- Job: a clear blue window on a toy robot's belly that shows four glowing bars when one LED flashes behind it.
- Measure x from the middle plane, heights from the floor, depths forward of the body's seam plane.
- Belly skin: nearly elliptical sections, half width about 30 mm; depth 29.5 at height 63, 32.5 at 74, 35 at 86.
- Seat: sunk 0.35 mm, a shield about 36 mm wide from height 62.5 to 93.5, widest at heights 73 to 80.
- Light slots in the belly wall, each about 2.4 mm high: 14 mm long at height 87.4, 26 at 82.6, 28 at 76.8, 20 at 71.2.
- Holes of 2.35 mm at x 0, heights 91.5 and 66, with flat 5 mm seats inside at depths 32.3 and 27.5.
- It must survive drops from 850 mm and prying fingers.
- Quantity: 200,000 a year.

One LED has to read as four bars, so the pane repeats the slots behind it. A rounded rib 2.4 mm wide and 0.6 mm high lies over each slot and runs about 1 mm past it at both ends. Six short upright ribs, 0.4 mm high, stand near the edges.

Clear blue polystyrene is cheap, takes fine relief and needs no paint. It is injection moulded with all ribs facing the draw.

The pane is 1.3 mm thick along the draw: 1 mm above the belly skin and 0.3 mm in the seat. Both faces follow the belly's curve, so the wall lies close behind the brittle plastic. Square to its faces the pane thins from about 1.3 mm in the middle to 1.0 mm at its sides, where the belly slopes away by some 38 degrees.

Pegs of 2.2 mm go through the upper and lower holes and are staked to 4 mm heads on the flat seats. They sit on the centre line, clear of all four slots.

The model, in CadQuery:

```python
"""Belly window."""

import math
import cadquery as cq

WALL = 1.35
GROOVE = 0.35           # depth of seam lines and of the seats for the lenses
STAKE_D, STAKE_HEAD_D, STAKE_HEAD_H = 2.2, 4.0, 0.8     # staked pegs of the lenses
WAIST = dict(rows=((46, 0, 27, 22, 20), (55, 0, 29, 26, 21.5), (63, 0, 29.5, 29.5, 23), (74, 0, 30, 32.5, 24), (86, 0, 30, 35, 25), (99, 0, 29, 34, 24.5)), full=2.05, start=100)
BELLY_OUTLINE = ((0, 93.5), (6.5, 93.2), (11.8, 89.8), (16, 85.5), (17.6, 79.5), (17.6, 73.3), (14.7, 69.6), (10, 66), (5.3, 63.1), (0, 62.6))
BELLY_BARS = ((87.4, 8), (82.6, 14), (76.8, 15), (71.2, 11))     # z, half length
BELLY_TABS = ((9, 87.2, 90.2), (4.6, 64.6, 68.6), (16.2, 73.5, 79))      # x, from z, to z
BELLY_PEGS = ((0, 91.5), (0, 66))
LENS_T = 1


def row_at(form, z):
    """The form's row at z, on curves that pass through the given rows and never overshoot them."""
    rows = form["rows"]
    z = min(max(z, rows[0][0]), rows[-1][0])
    k = max(i for i in range(len(rows) - 1) if rows[i][0] <= z)
    step = rows[k + 1][0] - rows[k][0]
    t, row = (z - rows[k][0]) / step, [z]
    for c in range(1, 5):
        before, here, after = ((rows[j + 1][c] - rows[j][c]) / (rows[j + 1][0] - rows[j][0]) for j in (max(k - 1, 0), k, min(k + 1, len(rows) - 2)))
        p, q = (2 * here * other / (here + other) if here * other > 0 else 0 for other in (before, after))
        row.append((1 + 2 * t) * (1 - t) ** 2 * rows[k][c] + t * (1 - t) ** 2 * step * p + t * t * (3 - 2 * t) * rows[k + 1][c] + t * t * (t - 1) * step * q)
    return row


def front_y(form, x, z):
    """Where the form's front lies at x, z."""
    _, mid, half, front, _ = row_at(form, z)
    n = form["full"]
    return -front * max(1 - abs((x - mid) / half) ** n, 0) ** (1 / n)


def loop(points):
    edge = cq.Edge.makeSpline([cq.Vector(*p) for p in points], periodic=True, parameters=list(range(len(points) + 1)))
    return cq.Wire.assembleEdges([edge])


def section(form, z, mid, half, front, back, step=10):
    points = []
    for turn in (math.radians(form["start"] + k) for k in range(0, 360, step)):
        c, s = math.cos(turn), math.sin(turn)
        n = form["full"]
        r = (abs(c) ** n + abs(s) ** n) ** (-1 / n)
        points.append((mid + half * r * c, r * s * (back if s > 0 else front), z))
    return points


def skinned(sections):
    """A smooth solid through rings of points."""
    rings = [[cq.Vector(*p) for p in ring + ring[:1]] for ring in sections]
    skin = cq.Face.makeSplineApprox(rings, tol=0.02, minDeg=3, maxDeg=3)
    ends = [cq.Face.makeFromWires(cq.Wire.assembleEdges([edge])) for edge in skin.Edges() if edge.IsClosed()]
    return cq.Solid.makeSolid(cq.Shell.makeShell([skin, *ends]))


def lofted(form):
    """The form as a solid."""
    low, high = form["rows"][0][0], form["rows"][-1][0]
    fine = [row_at(form, low + (high - low) * (1 - math.cos(k * math.pi / 120)) / 2) for k in range(121)]
    run = [0]
    for a, b in zip(fine, fine[1:]):
        run.append(run[-1] + math.dist(a, b))
    count = min(max(round(run[-1]), 16), 60)
    sections = []
    for k in range(count + 1):
        s = run[-1] * k / count
        i = max(j for j in range(len(run) - 1) if run[j] <= s)
        t = (s - run[i]) / (run[i + 1] - run[i])
        sections.append(section(form, *(a + (b - a) * t for a, b in zip(fine[i], fine[i + 1]))))
    return skinned(sections)


def forward(shape, by):
    return shape.moved(cq.Location((0, -by, 0)))


def pair(*shapes):
    """The shapes and their mirror images on the robot's right."""
    return [*shapes, *(s.mirror("YZ") for s in shapes)]


def whole(half):
    """A symmetric outline from its left half."""
    return (*half, *((-x, z) for x, z in half[-2:0:-1]))


def traced(outline, count=40):
    """Even steps along the smooth, clockwise outline: each point with the direction out of it."""
    laps = cq.Edge.makeSpline([cq.Vector(x, z, 0) for x, z in (*outline * 3, outline[0])])        # the middle lap has no kink
    steps = []
    for k in range(count):
        t = (1 + k / count) / 3
        way = laps.tangentAt(t)
        steps.append((laps.positionAt(t), cq.Vector(-way.y, way.x, 0)))
    return steps


def punch(form, outline, taper, grow=0, deep=2, high=2.5):
    """A prism along y that meets the form's front in the outline, and widens by taper for each mm forward."""
    marks = [(p, out, front_y(form, p.x, p.y)) for p, out in traced(outline)]

    def ring(lift, y=None):
        points = []
        for p, out, skin in marks:
            q = p + out * (grow + taper * lift)
            points.append((q.x, skin - lift if y is None else y, q.y))
        return loop(points)

    depths = [skin for *_, skin in marks]
    rings = [ring(-deep, max(depths) + deep + 0.5), ring(-deep), ring(high), ring(high, min(depths) - high - 8)]
    return cq.Solid.makeLoft(rings, True)


def bead(form, start, end, width, height):
    """A rounded rib on the form's front, straight from start to end (x, z), with round ends; width is half its width."""
    path = cq.Edge.makeLine(cq.Vector(*start, 0), cq.Vector(*end, 0))
    length, way = path.Length(), path.tangentAt(0)
    side = cq.Vector(-way.y, way.x, 0)
    count, sections = min(max(round(length / 1.5), 12), 36), []
    for k in range(count + 1):
        t = (1 - math.cos(math.pi * k / count)) / 2
        at = path.positionAt(t)
        size = max(math.sqrt(1 - max(1 - min(t, 1 - t) * length / min(max(width, 1.5), length / 2), 0) ** 2), 0.2)
        half, rise = width * size, height * 1.3 * size
        spots = [(at + side * (half * math.cos(a)), rise * math.sin(a) - 0.3 * height) for a in (math.radians(270 + 22.5 * j) for j in range(16))]
        sections.append([(p.x, front_y(form, p.x, p.y) - lift, p.y) for p, lift in spots])
    return skinned(sections)


def seat_y(form, x, z):
    """The flat seat inside the shell, on which the head of a staked peg bears."""
    return round(max(front_y(form, x + dx, z + dz) for dx, dz in ((-2.6, 0), (2.6, 0), (0, -2.6), (0, 2.6))) + WALL + 0.8, 1)


def lens_blank(form, outline, face):
    """The stock of a lens: its outline, as far forward as the solid that gives its face."""
    return cq.Workplane(obj=punch(form, outline, -0.1, -0.05, 1.5, 4.5)).intersect(cq.Workplane(obj=face))


def behind_lens(form):
    return cq.Workplane(obj=forward(lofted(form), 0.05 - GROOVE))


def lens_pegs(form, pegs):
    """Staked pegs behind a lens."""
    part = cq.Workplane("XY")
    for x, z in pegs:
        seat = seat_y(form, x, z)
        peg = (
            cq.Workplane("XZ", origin=(x, seat, z))
            .circle(STAKE_D / 2)
            .extrude(seat + 45)
        )
        head = (
            cq.Workplane("XZ", origin=(x, seat, z))
            .circle(STAKE_HEAD_D / 2)
            .extrude(-STAKE_HEAD_H)
        )
        part = part.union(peg.union(head))
    return part.intersect(cq.Workplane(obj=forward(lofted(form), 0.2)))


def belly_face():
    bars = [forward(bead(WAIST, (-half, z), (half, z), 1.2, 0.6), LENS_T) for z, half in BELLY_BARS]
    tabs = pair(*(forward(bead(WAIST, (x, low), (x, high), 0.5, 0.4), LENS_T) for x, low, high in BELLY_TABS))
    return (
        lens_blank(WAIST, whole(BELLY_OUTLINE), forward(lofted(WAIST), LENS_T))
        .union(cq.Workplane("XY").newObject(bars))
        .union(cq.Workplane("XY").newObject(tabs))
    )


result = (
    belly_face()
    .cut(behind_lens(WAIST))
    .union(lens_pegs(WAIST, BELLY_PEGS))
)
```
